One shaft carries a 12 V motor's armature and drives a propeller directly at 1,300 rpm. Its aft end runs in sea water.

Positions in mm aft of a datum 1 mm ahead of the forward bearing:
- ball bearings, bore 10, at 1 to 9 and 177.5 to 185.5; the forward one takes the thrust;
- laminated core, bore 12, at 44.5 to 120.5, pressed on from forward;
- commutator, bore 12, at 141 to 173, pressed on from aft;
- two lip seals for a 10 mm shaft, at 188.5 to 202.5;
- propeller hub, bore 10.1, at 206.5 to 235, driven by a 3 mm cross pin at 210 and held by a 1.6 mm washer and an M8 lock nut 9.2 mm high.

Peak torque is 4.2 N m and thrust 140 N forward. Core and commutator mustn't slip. Make 300 a year.

Sea water and running seals ask for stainless, so the shaft is 316, turned between centres and ground in one holding where bearings and seals run.

The diameters rise to a 15 mm collar between core and commutator. Each is pressed on from its own end up to that collar, which sets their places. Their seats are turned to 11.92 mm and knurled up to 12.08 mm, so only the crests bite into the 12 mm bores. That takes the torque without a key.

The step at 9 mm pushes the thrust into the forward bearing. The seals run on 9.96 mm, a little under the bearing's seat, so the aft bearing slides over it freely.

The weakest place in torsion is the pin's hole. With it, the section modulus is about 144 mm³, so 4,200 / 144 = 29 MPa. The M8 thread starts behind a 6.2 mm relief that begins inside the hub, so the nut can clamp fully. Overall length is 249 mm.

The part in FreeCAD (millimetres):

```python
"""Shaft. About z, from its forward end. The seats are drawn smooth, as turned; their knurls run from 44.5 to 112.5 and from 149 to 169"""

import FreeCAD as App
import Part
from FreeCAD import Vector

NOSE_SEAM = 256
BARREL_L = 95
HOUSING_SEAM = NOSE_SEAM + BARREL_L
SPIGOT_L = 8
YOKE_AT = SPIGOT_L + 0.5
NOSE_ROOM_END = -26
ROOM_END = 47
BEARING_W = 8
END_FLOAT = 0.5  # the forward bearing takes the thrust; the aft one floats by this to each side
CARD_X, SHOULDER_X = HOUSING_SEAM + ROOM_END, NOSE_SEAM + NOSE_ROOM_END
BEARING_X = CARD_X + END_FLOAT
MAGNET_X = NOSE_SEAM + YOKE_AT
MAGNET_L = BARREL_L - 2 * YOKE_AT
CORE_X = MAGNET_X + 1
CORE_L = MAGNET_L - 2
COMMUTATOR_X = 362
SHAFT_D, SEAT_D, COLLAR_D, SEAT_PLAY, JOURNAL_PLAY = 10, 12, 15, 0.08, 0.04
PIN_FIT = 0.02
SHAFT_FRONT, SHAFT_THREAD, SHAFT_AFT, PIN_X, PIN_D = 221, 454, 470, 431, 3
EDGE = 0.4
SHAFT_STEPS = [(d, x - SHAFT_FRONT) for d, x in (
    (SHAFT_D, SHOULDER_X), (SEAT_D - SEAT_PLAY, CORE_X + CORE_L), (COLLAR_D, COMMUTATOR_X), (SEAT_D - SEAT_PLAY, BEARING_X),
    (SHAFT_D, BEARING_X + BEARING_W), (SHAFT_D - JOURNAL_PLAY, SHAFT_THREAD), (6.2, SHAFT_THREAD + 2.5), (8, SHAFT_AFT))]
THREAD_LEAD = 0.9


def rim(shape, z):
    """The widest circular edge at height z"""
    circles = [e for e in shape.Edges if isinstance(e.Curve, Part.Circle) and abs(e.CenterOfMass.z - z) < 1e-4]
    return max(circles, key=lambda e: e.Curve.Radius)


steps = []
for (_, start), (d, stop) in zip([(0, 0), *SHAFT_STEPS], SHAFT_STEPS):
    steps.append(Part.makeCylinder(d / 2, stop - start, Vector(0, 0, start)))
shaft = steps[0].multiFuse(steps[1:]).removeSplitter()

levels = [0] + [stop for _, stop in SHAFT_STEPS]
shaft = shaft.makeChamfer(EDGE, [rim(shaft, levels[k]) for k in (0, 1, 4, 6)])
shaft = shaft.makeChamfer(THREAD_LEAD, [rim(shaft, levels[-1])])

pin_hole = Part.makeCylinder((PIN_D - PIN_FIT) / 2, 2 * COLLAR_D, Vector(0, -COLLAR_D, PIN_X - SHAFT_FRONT), Vector(0, 1, 0))
result = shaft.cut(pin_hole)
Part.show(result)
```
